- Hangs a coolant pump through a tank lid, carries its motor and leads liquid to an outlet above the lid. Heights start at the pump's lowest point.
- Lid: face at 179 mm, 100 mm opening, four M6 on a 130 mm circle.
- Motor housing: joint at 222, recess 94 H7 × 3.5 deep, two M6 screws at x = ±57. Windings start at 232, from radius 25 outward.
- Bearing 12 × 32 × 10 from 220, with a DIN 472 circlip above; lip seal 22 × 7 from 211.
- Shaft 11.8 mm; its 22 mm slinger, at 192, enters sideways.
- Impeller 64 mm, from 7.5 to 20, clockwise from above; it also draws from above.
- Bottom cover: joint at 16, bore 72, floor at 7, M5 screws at radius 40 (60°, 180°, 300°).
- Outlet: 1/2-14 NPT female, 20 L/min.
- 0.7 bar, 85 N thrust, gritty coolant.
- 6,000 a year.

One casting keeps bearing, motor and chamber in line. I choose grey iron, sand-cast on its side. The mould parts through two flat legs, so they need no core between them, and the open sides let the slinger in.

One leg is drilled 15 mm as the riser, where 20 L/min moves at 1.9 m/s. Its wall is 3.5 mm at the thinnest, ample for 0.7 bar. The chamber wall opens from 33.2 mm radius at the tongue to 38.5 mm at the riser. A 22 mm hole in the roof feeds the impeller from above.

A skirt of 71.85 mm enters the cover and centres it, and the tongue stops 0.5 mm above the cover's floor. Under the flange a 94 mm register drops into the lid's opening.

The bearing pocket and the 93.96 mm spigot are turned in one clamping. The bearing's boss is about 41 mm across at its top, so it rises inside the ring of windings and saves height.

The model, in build123d:

```python
"""Pump body."""

from functools import cache
from math import cos, radians, sin, tan
from build123d import *

UP = (Align.CENTER, Align.CENTER, Align.MIN)
SAND_DRAFT = 1.1
POCKET_DRAFT = 1.5
EDGE_BREAK = 0.4  # on the cut edges of body and housing that a hand meets
CHAMBER_D, JOINT_Z, ROOF_Z, ROOF_HOLE = 90, 16, 25.5, 22
CEILING_Z, RIM_STOCK = 20.8, 1.5  # the rim is turned
VOLUTE_R = (33.2, 33.6, 38.5)  # at the tongue, half way round and at the riser
SKIRT_Z, SKIRT_FROM = 13.5, -135  # a low skirt enters the cover and centres it
TONGUE_Z, TONGUE_FROM = 7.5, 35  # the tongue reaches down to the cover's floor
FOOT_R, FOOT_ANGLES = 40, (60, 180, 300)
LEG_W, NECK_W = 43, 45
FLAT_LEG = (-26, -27.3, -31.7, -35)  # y of the inner ridge, the edge's two corners and the outer ridge
RISER_LEG = (20.5, 27.3, 31.7, 36.5)
RISER_NECK = (19, 33, 37, 42)
RISER_Y, RISER_D = 32, 24
RISER_BORE = 15
FLANGE_Z, FLANGE_TOP, FLANGE_W, FLANGE_CORNER, FLANGE_ROUND = 179, 185.8, 124, 54.5, 18
FLANGE_EDGE = 1  # rounded above, bevelled below
REGISTER_D, REGISTER_H, REGISTER_LAND = 94, 2.7, 1.4  # enters the tank lid's opening by a lead-in
BOLT_CIRCLE, BOLT_HOLE = 130, 7.5
OUTLET_Z, OUTLET_Y, OUTLET_D = 197.5, 65, 30
NPT_D = 21.22
NPT_TAPER = 1 / 16
NPT_DRILL, NPT_DEPTH = 18.25, 17.4  # the taper tap's tip at gauge depth
OUTLET_DEPTH = OUTLET_Y - RISER_Y + 2
SEAT_Z, SEAM_Z, SEAT_D = 207, 222, 105
SPIGOT_D, SPIGOT_H, SPIGOT_PLAY = 94, 3, 0.04
WELL_D, WELL_Z, BOSS_D = 85, 213, 42
WELL_RISE = 3  # the well's floor thickens toward the boss, and feeds it from the riser's neck as it freezes
SHAFT_HOLE = 14
EAR_X, EAR_TIP, EAR_ROOT, EAR_W, EAR_ROOT_W = 57, 64.5, 47, 25, 33
BODY_EAR_Z = (208, 218.5)
LOWER_BEARING, LOWER_BEARING_Z = (12, 32, 10), 220  # 6201, ISO 15
SEAL, SEAL_Z = (12, 22, 7), 211  # DIN 3760
SHOULDER_D = 27  # the body touches only the outer ring
CLIP_GROOVE = 33.7
CLIP_SLOT = 1.3
CLIP_EDGE = 2.7
CLIP_Z = LOWER_BEARING_Z + LOWER_BEARING[2]
BOSS_TOP = CLIP_Z + CLIP_SLOT + CLIP_EDGE
BOWL_BORE = 72
SKIRT_PLAY = 0.15


def polar(r, angle):
    return r * cos(radians(angle)), r * sin(radians(angle))


def lean(length, angle):
    return length * tan(radians(angle))


FEET = [polar(FOOT_R, a) for a in FOOT_ANGLES]
BOLTS = [polar(BOLT_CIRCLE / 2, 45 + 90 * k) for k in range(4)]
BOLT_MOUTHS = [(x, y, FLANGE_TOP - lean(abs(x), SAND_DRAFT)) for x, y in BOLTS]
EARS = [(-EAR_X, 0), (EAR_X, 0)]


def turned(*corners):
    """A solid of revolution about z, from corners (r, z) or (r, z, rounding)."""
    with BuildPart() as part:
        with BuildSketch(Plane.XZ) as section:
            with BuildLine():
                Polyline(*[c[:2] for c in corners], close=True)
            make_face()
            for r, z, radius in (c for c in corners if len(c) == 3):
                fillet(section.vertices().sort_by_distance((r, z, 0))[0], radius)
        revolve(axis=Axis.Z)
    return part.part


def drilled(d, depth):
    """A blind hole along +z with the point of a 140 degree drill."""
    return turned((0, 0), (d / 2, 0), (d / 2, depth), (0, depth + lean(d / 2, 20)))


def countersunk(d, depth):
    """A hole along -z whose mouth is broken."""
    return turned((0, 1), (0, -depth), (d / 2, -depth), (d / 2, -EDGE_BREAK), (d / 2 + EDGE_BREAK + 1, 1))


def drafted_plate(outline, bottom, top, rounding, ends):
    """A plate of the body that thins toward +x; ends names the rounded edges, 0 below and -1 above."""
    slope = lean(1, SAND_DRAFT)
    with BuildPart() as plate:
        with BuildSketch(Plane.XY.offset(bottom - 2)):
            add(outline)
        extrude(amount=top - bottom + 4)
        split(bisect_by=Plane((0, 0, top), z_dir=(-slope, 0, -1)))
        split(bisect_by=Plane((0, 0, bottom), z_dir=(-slope, 0, 1)))
        faces = plate.faces().filter_by(Axis.Z, tolerance=5).sort_by(Axis.Z)
        fillet([edge for end in ends for edge in faces[end].edges()], rounding)
    return plate.part


def disc(d):
    with BuildSketch() as outline:
        Circle(d / 2)
    return outline.sketch.rotate(Axis.Z, 180)


def eared(d):
    """A circle with the two ears for the housing screws."""
    with BuildSketch() as outline:
        Circle(d / 2)
        with PolarLocations(0, 2):
            Polygon((EAR_ROOT, -EAR_ROOT_W / 2), (EAR_TIP, -EAR_W / 2), (EAR_TIP, EAR_W / 2), (EAR_ROOT, EAR_ROOT_W / 2), align=None)
        fillet(outline.vertices(), 4)
    return outline.sketch


def flange_outline():
    with BuildSketch() as outline:
        with BuildLine():
            for a in range(0, 360, 90):
                ThreePointArc(polar(FLANGE_CORNER * 2**0.5, a - 45), polar(FLANGE_W / 2, a), polar(FLANGE_CORNER * 2**0.5, a + 45))
        make_face()
        fillet(outline.vertices(), FLANGE_ROUND)
    return outline.sketch


def cast_flange():
    """The lower edge's bevel is cast on through the stock, so that facing leaves no square edge."""
    with BuildPart() as plate:
        with BuildSketch(Plane.XY.offset(FLANGE_Z - 5)):
            add(flange_outline())
        extrude(amount=FLANGE_TOP - FLANGE_Z + 10)
        chamfer(plate.edges().group_by(Axis.Z)[0], 5 + FLANGE_EDGE)
        add(drafted_plate(flange_outline(), FLANGE_Z - REGISTER_H, FLANGE_TOP, FLANGE_EDGE, [-1]), mode=Mode.INTERSECT)
    return plate.part


def leg_section(ys, width=LEG_W):
    a, b, c, d = sorted(ys)
    with BuildSketch() as section:
        Polygon((0, a), (width / 2, b), (width / 2, c), (0, d), (-width / 2, c), (-width / 2, b), align=None)
        fillet([v for v in section.vertices() if abs(v.X) > 1], 1.2)
    return section.sketch


def volute():
    """Two half circles that widen clockwise from the tongue to the riser's mouth."""
    tongue, half, mouth = VOLUTE_R
    with BuildSketch() as outline:
        with BuildLine():
            CenterArc((0, (tongue - half) / 2), (tongue + half) / 2, -90, 180)
            CenterArc((0, (mouth - half) / 2), (mouth + half) / 2, 90, 180)
            Line((0, tongue), (0, mouth))
        make_face()
        with Locations((0, RISER_Y)):
            Circle(RISER_BORE / 2 + 0.8)
        fillet(outline.vertices().filter_by(lambda v: v.Y > 0 and abs(v.X) > 1), 1.5)
    return outline.sketch


def skirt(outside, stock=0):
    """Skirt and tongue, which both end at the riser; stock lengthens the tongue."""
    inside = VOLUTE_R[0] - 3
    with BuildPart() as wall:
        for bottom, start in ((SKIRT_Z, SKIRT_FROM), (TONGUE_Z - stock, TONGUE_FROM)):
            with BuildSketch(Plane.YZ):
                Polygon((inside, bottom), (outside / 2, bottom), (outside / 2, JOINT_Z), (inside, JOINT_Z), align=None)
            revolve(axis=-Axis.Z, revolution_arc=90 - start)
    return wall.part


@cache
def body_outside(stock=0):
    """The body's cast outside, solid; stock lies on the two ends, the chamber's rim and the outlet."""
    with BuildPart() as body:
        add(drafted_plate(disc(CHAMBER_D + 2 * RIM_STOCK), 0, ROOF_Z, 4, [-1]))
        if not stock:
            Cylinder(CHAMBER_D / 2, 3 * ROOF_Z, rotation=(0, 0, 180), mode=Mode.INTERSECT)
        add(cast_flange())
        add(drafted_plate(disc(SEAT_D), SEAT_Z, BOSS_TOP, 3, [0]))
        add(drafted_plate(eared(SEAT_D - 1), *BODY_EAR_Z, 2, [0, -1]))
        extrude(Pos(0, 0, CEILING_Z) * leg_section(FLAT_LEG), WELL_Z - CEILING_Z)
        fillet(body.edges(Select.NEW), 2)
        extrude(Pos(0, 0, FLANGE_Z) * leg_section(RISER_NECK, NECK_W), WELL_Z - FLANGE_Z)
        fillet(body.edges(Select.NEW), 2)
        extrude(Pos(0, 0, CEILING_Z) * leg_section(RISER_LEG), FLANGE_Z - CEILING_Z)
        fillet(body.edges(Select.NEW), 2)
        with Locations((0, RISER_Y, CEILING_Z)):
            Cylinder(RISER_D / 2, FLANGE_Z - CEILING_Z, 180, align=None)
        with BuildSketch(Plane.XZ.offset(-RISER_Y)):
            with Locations((0, OUTLET_Z)):
                Circle(OUTLET_D / 2)
        extrude(amount=RISER_Y - OUTLET_Y - stock)
        with BuildSketch(Plane.XZ.offset(-RISER_Y)):  # fills the nook between outlet and flange
            with Locations((0, FLANGE_Z)):
                Rectangle(OUTLET_D - 4, OUTLET_Z - FLANGE_Z, align=(Align.CENTER, Align.MIN))
        extrude(amount=RISER_Y - FLANGE_W / 2 + 2)
        slope = lean(1, SAND_DRAFT) if stock else 0
        split(bisect_by=Plane((0, 0, JOINT_Z - stock), z_dir=(-slope, 0, 1)))
        split(bisect_by=Plane((0, 0, SEAM_Z + stock), z_dir=(-slope, 0, -1)))
        split(bisect_by=Plane.YZ)
        mirror(about=Plane.YZ)
    return body.part


def well(top):
    """The ring-shaped room round the lower bearing's boss."""
    draft = lean(top - WELL_Z, POCKET_DRAFT)
    return turned((BOSS_D / 2, WELL_Z + WELL_RISE, 3), (WELL_D / 2, WELL_Z, 3), (WELL_D / 2 + draft, top), (BOSS_D / 2 - draft, top))


spigot, top, pocket, seal = (SPIGOT_D - SPIGOT_PLAY) / 2, SEAM_Z + SPIGOT_H, LOWER_BEARING[1] / 2, SEAL[1] / 2
with BuildPart() as body:
    add(body_outside())
    levels = body.edges().group_by(Axis.Z)
    chamfer([*levels[0], *levels[-1], *body.edges().group_by(Axis.Y)[-1]], EDGE_BREAK)  # chamber's joint, motor's seam, outlet
    # motor seat
    add(turned((0, SEAM_Z), (spigot, SEAM_Z), (spigot, top - 0.5), (spigot - 0.5, top), (BOSS_D / 2, top), (BOSS_D / 2, BOSS_TOP), (0, BOSS_TOP)))
    add(well(BOSS_TOP), mode=Mode.SUBTRACT)
    add(turned((0, FLANGE_Z - 5), (SHAFT_HOLE / 2, FLANGE_Z - 5), (SHAFT_HOLE / 2, SEAL_Z), (seal, SEAL_Z), (seal, LOWER_BEARING_Z - 1.7),
               (seal + 0.3, LOWER_BEARING_Z - 0.7), (SHOULDER_D / 2, LOWER_BEARING_Z - 0.7), (SHOULDER_D / 2, LOWER_BEARING_Z),
               (pocket, LOWER_BEARING_Z), (pocket, BOSS_TOP - 0.5), (pocket + 0.5, BOSS_TOP), (0, BOSS_TOP)), mode=Mode.SUBTRACT)
    with Locations((0, 0, CLIP_Z)):
        Cylinder(CLIP_GROOVE / 2, CLIP_SLOT, align=UP, mode=Mode.SUBTRACT)
    # flange
    add(turned((REGISTER_D / 2 - REGISTER_H + REGISTER_LAND, FLANGE_Z - REGISTER_H), (FLANGE_W, FLANGE_Z - 5), (FLANGE_W, FLANGE_Z),
               (REGISTER_D / 2, FLANGE_Z), (REGISTER_D / 2, FLANGE_Z - REGISTER_LAND)), mode=Mode.SUBTRACT)
    with Locations(*BOLT_MOUTHS, *[Location((x, y, FLANGE_Z), (180, 0, 0)) for x, y in BOLTS]):
        add(countersunk(BOLT_HOLE, FLANGE_TOP - FLANGE_Z), mode=Mode.SUBTRACT)
    with Locations(*[(x, y, SEAT_Z) for x, y in EARS]):
        Cylinder(6 / 2, SEAM_Z - SEAT_Z, align=UP, mode=Mode.SUBTRACT)
    # chamber
    add(skirt(BOWL_BORE - SKIRT_PLAY))
    with BuildSketch(Plane.XY.offset(CEILING_Z)):
        add(volute())
    extrude(amount=-CEILING_Z, mode=Mode.SUBTRACT)
    Cylinder(ROOF_HOLE / 2, ROOF_Z + 1, align=UP, mode=Mode.SUBTRACT)
    with Locations(*FEET):
        Cylinder(5 / 2, ROOF_Z + 1, align=UP, mode=Mode.SUBTRACT)
    # riser and outlet
    with Locations((0, RISER_Y, CEILING_Z)):
        add(drilled(RISER_BORE, OUTLET_Z - CEILING_Z), mode=Mode.SUBTRACT)
    with Locations(Plane((0, OUTLET_Y, OUTLET_Z), z_dir=(0, -1, 0))):
        add(drilled(NPT_DRILL, OUTLET_DEPTH), mode=Mode.SUBTRACT)
        Cone(NPT_D / 2, (NPT_D - NPT_TAPER * NPT_DEPTH) / 2, NPT_DEPTH, align=UP, mode=Mode.SUBTRACT)
        Cone(NPT_D / 2 + EDGE_BREAK, NPT_D / 2 - EDGE_BREAK, 2 * EDGE_BREAK, align=UP, mode=Mode.SUBTRACT)

result = body.part
```
